- Sits in the middle of a robot arm's link, joins its two tubes and holds the link's motor controller.
- Tubes: 50 mm outside, on one axis, with their ends 62 mm apart. Each is bored 45.3 mm for 20.5 mm and has four countersunk M4 holes 8 mm from its end, at 45° and every 90° on.
- Circuit board: 58 x 48 mm with corners rounded to 3 mm, its long side across the arm. It lies parallel to the tubes' axis and 14 mm from it, with M2.5 holes at ±25 and ±20 from its middle.
- Cables come in through both tubes, and plugs are fitted by hand from the side.
- Bending up to 150 N m in the board's plane.
- Rain and dust stay out; -20 to 60 °C.
- 80 a year.

Hands have to reach the board from the side, so the box is a frame open on two faces, each closed by a flat cover on a gasket. It is 75 x 62 x 47 mm, with a 60 x 50 room for the board. Behind the board four corner seats remain, with M2.5 threads.

A spigot at each end, 45.26 mm and 20 long, enters the tube. Its 34 mm bore passes the cables and leaves 5.6 mm of wall for the M4 threads.

Bending goes through the two side walls. They lie about 64 mm apart, so 150 N m puts 2.3 kN into each, about 10 MPa. That lets me recess them by 3 mm outside. The end walls, which pass this force to the spigots in bending, are the weaker place and are to be tested. Two small islands stay in each recess, because the middle cover screws need metal there. Where they meet the recess's edge, plain islands would leave four sharp inside corners a side, which no cutter can mill. So these corners have the same 3 mm radius as the recess's others. The islands reach 7.5 mm in from the edge, which gives them straight flanks of 3.5 mm with room for it.

Box and spigots are milled from one 6061 billet, so there is no joint between them to leak or work loose. The tubes slip on with 0.04 mm of play, and their screw holes open into the bore. So the tubes are bonded to the spigots with epoxy all round, and the screws go in with thread-locking compound; dry, these joints would let rain in and work loose.

The model, in CadQuery:

```python
"""Link box."""

import cadquery as cq

BOARD_HOLES = [(a, b) for a in (-25, 25) for b in (-20, 20)]
TUBE_SCREW_ANGLES = (45, 135, 225, 315)
TUBE_SEAT = 45.3
TUBE_SCREW = 8
BOX_SPIGOT = 20
BOX_W = 47
BOX_H = 75
BOX_L = 62
BOX_SCREWS = [(y, z) for y in (-34, 0, 34) for z in (-28, 0, 28) if (y, z) != (0, 0)]
PITCH = {2: 0.4, 2.5: 0.45, 3: 0.5, 4: 0.7, 5: 0.8, 6: 1, 8: 1.25, 10: 1.5, 12: 1.5, 16: 1}
PLAY = 0.04


def quarters(points):
    """An outline from its first quarter, mirrored both ways."""
    return [(s * a, t * b) for s, t in ((1, 1), (-1, 1), (-1, -1), (1, -1)) for a, b in points[::s * t]]


def tapped(face, points, m, depth):
    """A blind thread, with its core hole two pitches deeper."""
    core, end = (m - PITCH[m]) / 2, depth + 2 * PITCH[m]
    tool = (
        cq.Workplane("XZ")
        .polyline([(0, 0), (m / 2, 0), (m / 2, -depth), (core, -depth), (core, -end), (0, -end - 0.6 * core)])
        .close()
        .revolve(360, (0, 0, 0), (0, 1, 0))
        .val()
    )
    return cq.Workplane(face).pushPoints(points).eachpoint(lambda loc: tool.moved(loc), True)


body = (
    cq.Workplane("XY")
    .box(BOX_W, BOX_H, BOX_L)
    .edges("|X")
    .fillet(2)
)
spigots = (
    cq.Workplane("XY")
    .cylinder(BOX_L + 2 * BOX_SPIGOT, (TUBE_SEAT - PLAY) / 2)
    .faces("|Z")
    .edges()
    .chamfer(0.5)
)
bore = cq.Workplane("XY").cylinder(BOX_L + 2 * BOX_SPIGOT, 34 / 2)
body = body.union(spigots).cut(bore)

# board room
room = cq.Workplane("YZ", origin=(-14, 0, 0)).rect(60, 50).extrude(40).edges("|X").fillet(4.2)
well = (
    cq.Workplane("YZ", origin=(-14, 0, 0))
    .polyline(quarters([(30, 16), (21, 16), (21, 25)]))
    .close()
    .extrude(-10)
    .edges("|X")
    .fillet(3.5)
)
body = body.cut(room).cut(well)
body = body.cut(tapped(cq.Plane((-14, 0, 0), (0, 1, 0), (1, 0, 0)), BOARD_HOLES, 2.5, 5.5))

# side recesses
side = cq.Workplane("XZ", origin=(0, BOX_H / 2, 0))
tongues = side.pushPoints([(-19.5, 0), (19.5, 0)]).slot2D(15, 8).extrude(3)  # long enough for the radius at its foot
recess = side.rect(39, 50).extrude(3).cut(tongues).edges("|Y").edges("<X or >X").fillet(3)
dimples = side.pushPoints([(-16.5, 0), (16.5, 0)]).circle(2.5 / 2).extrude(1.2)
for tool in (recess, dimples):
    body = body.cut(tool).cut(tool.mirror("XZ"))

# end pockets
pockets = (
    cq.Workplane("XY")
    .pushPoints([(0, y, z) for y in (-30.3, 30.3) for z in (-BOX_L / 2 + 1.5, BOX_L / 2 - 1.5)])
    .box(32, 8.5, 3)
    .edges("|Z")
    .fillet(3)
)
body = body.cut(pockets)

for s in (-1, 1):
    body = body.cut(tapped(cq.Plane((s * BOX_W / 2, 0, 0), (0, 1, 0), (s, 0, 0)), BOX_SCREWS, 2.5, 4.2))

# tube screws
for angle in TUBE_SCREW_ANGLES:
    body = body.cut(
        cq.Workplane("YZ")
        .pushPoints([(0, -BOX_L / 2 - TUBE_SCREW), (0, BOX_L / 2 + TUBE_SCREW)])
        .circle(4 / 2)
        .extrude(TUBE_SEAT / 2)
        .rotate((0, 0, 0), (0, 0, 1), angle)
    )

result = body
```
